Behind each side of a floor robot's sliding bumper, one bracket must hold a return spring and a limit switch, 3,000 a year in all. It hangs under a steel base plate from two M5 threads, 26 mm apart across the machine; the point midway between them on the plate's underside is the datum. A flat pad inside the bumper, 36 mm wide and centred on the datum, stands 48 mm ahead of it and comes 8 mm closer in a knock. Spring and switch both press on the pad 26 mm below the plate. The spring is 9 mm outside, 7.2 mm inside and 30 mm long as fitted, and pushes with 9 to 17 N. The switch's flange is 20 × 34 mm with two holes 26 mm apart, upright; its plunger's tip stands 30 mm ahead of its seat. Expect splashes of wash water.

Spring and switch both need a seat 30 mm behind the pad, so a single upright face can carry the two. An angle of 3 mm mild steel, laser cut, bent once and powder coated, does it.

The flange lies under the plate, with two 5.5 mm holes 18 mm behind the upright face: 48 − 18 = 30 mm to the pad. The face reaches 45 mm down.

The spring sits 11 mm to one side of the middle and the switch 9 mm to the other. Both stay on the 36 mm pad, with 5.5 mm between coil and switch flange. A 6 mm hole takes a pressed-in stud that keeps the spring in place. The switch has two M3 threads in the sheet, six turns each.

The spring's 17 N, 26 mm down, gives 442 / 66 = 7 MPa at the bend, so the seat hardly moves. The mounting holes are symmetrical, so the same bracket fits left and right.

CAD program (CadQuery, mm):

```python
"""Bumper bracket. The origin lies on the plate's underside, in the front of the upright face: 18 ahead of the datum between the threads. +x points to the pad, z up."""

import cadquery as cq

WALL = 3
BASE_TOP = 176
THIN, SHEET, THICK = 2, 3, 5  # steel sheet
BEND_R = {THIN: 2, SHEET: 4, THICK: 5}
CLEAR = {3: 3.4, 4: 4.5, 5: 5.5, 6: 6.6}
PLATE_TOP = BASE_TOP - WALL
PLATE_Z = PLATE_TOP - THICK
BUMPER_SPRING_Z = 142

BUMPER_BRACKET_HOLES = [(-18, -13), (-18, 13)]
SPRING_SEAT, SWITCH_SEAT = [(y, BUMPER_SPRING_Z - PLATE_Z) for y in (-11, 9)]
SWITCH_HOLES = [(SWITCH_SEAT[0], SWITCH_SEAT[1] + v) for v in (-13, 13)]

low = BUMPER_SPRING_Z - PLATE_Z - 19
bracket = (
    cq.Workplane("XZ")
    .polyline([(0, low), (0, 0), (-28, 0), (-28, -SHEET), (-SHEET, -SHEET), (-SHEET, low)])
    .close()
    .extrude(22, both=True)
    .edges("|Y and >X and >Z")
    .fillet(BEND_R[SHEET] + SHEET)
    .edges(cq.selectors.NearestToPointSelector((-SHEET, 0, -SHEET)))
    .fillet(BEND_R[SHEET])
)

bumper_holes = cq.Workplane("XY").pushPoints(BUMPER_BRACKET_HOLES).circle(CLEAR[5] / 2).extrude(-SHEET)
spring_hole = cq.Workplane("YZ").pushPoints([SPRING_SEAT]).circle(6 / 2).extrude(-SHEET)
switch_holes = cq.Workplane("YZ").pushPoints(SWITCH_HOLES).circle(3 / 2).extrude(-SHEET)

result = bracket.cut(bumper_holes).cut(spring_hole).cut(switch_holes)
```
